A robot's lid is pushed open by a link, and this part joins the link to the lid; we need 200 a year. The link ends in an eye of 20 mm diameter, with a ball 9 mm wide and 6 mm bore. Take the axis of that bore as datum. The lid's plate lies 27.8 mm above it, with two 4.5 mm holes on the fore-and-aft line, 9 mm before and behind the axis. As the lid opens, the link swings from 4 to 54 degrees rearward of straight down, and 20 mm from the axis it thickens to a 10 mm nut. The part passes through a window 22.4 mm wide and 34.4 mm long, with corners of 3.2 mm radius, whose edges lie 0.3 to 3 mm below the axis. The link pushes with up to 230 N and pulls with up to 60 N. The joint is in view when the lid is open.

I mill a fork from 6061-T6, 20 mm wide and 32 mm long, which clears the window by 1.2 mm on each side and by 0.37 mm at its rounded corners, and anodise it black because it shows.

The slot is 9.3 mm wide for the 9 mm ball and has a 0.8 mm lead-in. It ends 11.5 mm above the axis, 1.5 mm clear of the eye. It runs through from front to back, so the link can swing to 54 degrees. The lower corners lie 17.9 mm from the axis, inside the 20 mm where the nut begins.

Each cheek is 5.35 mm thick. On a 6 mm pin, 230 N gives 230 / (2 × 5.35 × 6) = 3.6 MPa of bearing pressure. Both cheeks are reamed to 6 H7 in one pass, so that the pin lies true. The pin is 6 m6 and 20 mm long. That is only a light drive fit, but the window's edges, 1.2 mm from the pin's ends, keep it in.

Two M4 threads, 18 mm apart and 10 mm deep, take screws through the plate. Solid metal remains between them and the slot.

CAD program (CadQuery, mm):

```python
"""Clevis. The lid's fork for the link, about its pin."""

import cadquery as cq

LID_Z = 1006
DISH_H = 28
DISH_WALL = 2.7
CLEVIS_W, CLEVIS_Y, CLEVIS_SCREWS, LID_PIN = 20, (137, 169), 18, (153, 1009)
BOND = 0.1  # film of adhesive on the inner skin
BACKING_Z = DISH_H + DISH_WALL + BOND
LINK_PIN_D = 6
FORK_GAP, FORK_LEAD = 9.3, 0.8  # takes the ball of an M6 rod end

CLEVIS_BOLTS = [(0, LID_PIN[0] + side * CLEVIS_SCREWS / 2) for side in (-1, 1)]


def fork_slot(width, depth, lead):
    """The section of a fork's slot, from its mouth at y = 0 upward, with a lead-in."""
    half = [(width / 2, depth), (width / 2, lead), (width / 2 + lead, 0)]
    return half + [(-x, y) for x, y in half[::-1]]


CLEVIS_L, CLEVIS_TOP, CLEVIS_TIP, CLEVIS_SLOT, CLEVIS_THREAD = CLEVIS_Y[1] - CLEVIS_Y[0], LID_Z + BACKING_Z - LID_PIN[1], 8, 11.5, 10

slot = (
    cq.Workplane("XZ", origin=(0, 0, -CLEVIS_TIP))
    .polyline(fork_slot(FORK_GAP, CLEVIS_TIP + CLEVIS_SLOT, FORK_LEAD))
    .close()
    .extrude(CLEVIS_L, both=True)
)
pin_hole = cq.Workplane("YZ").circle(LINK_PIN_D / 2).extrude(CLEVIS_W, both=True)

clevis = (
    cq.Workplane("XY", origin=(0, 0, -CLEVIS_TIP))
    .box(CLEVIS_W, CLEVIS_L, CLEVIS_TOP + CLEVIS_TIP, centered=(True, True, False))
    .cut(slot)
    .cut(pin_hole)
    .faces(">Z")
    .workplane(origin=(0, 0, CLEVIS_TOP))
    .pushPoints([(x, y - LID_PIN[0]) for x, y in CLEVIS_BOLTS])
    .hole(4, CLEVIS_THREAD + 0.5)
)

result = clevis
```
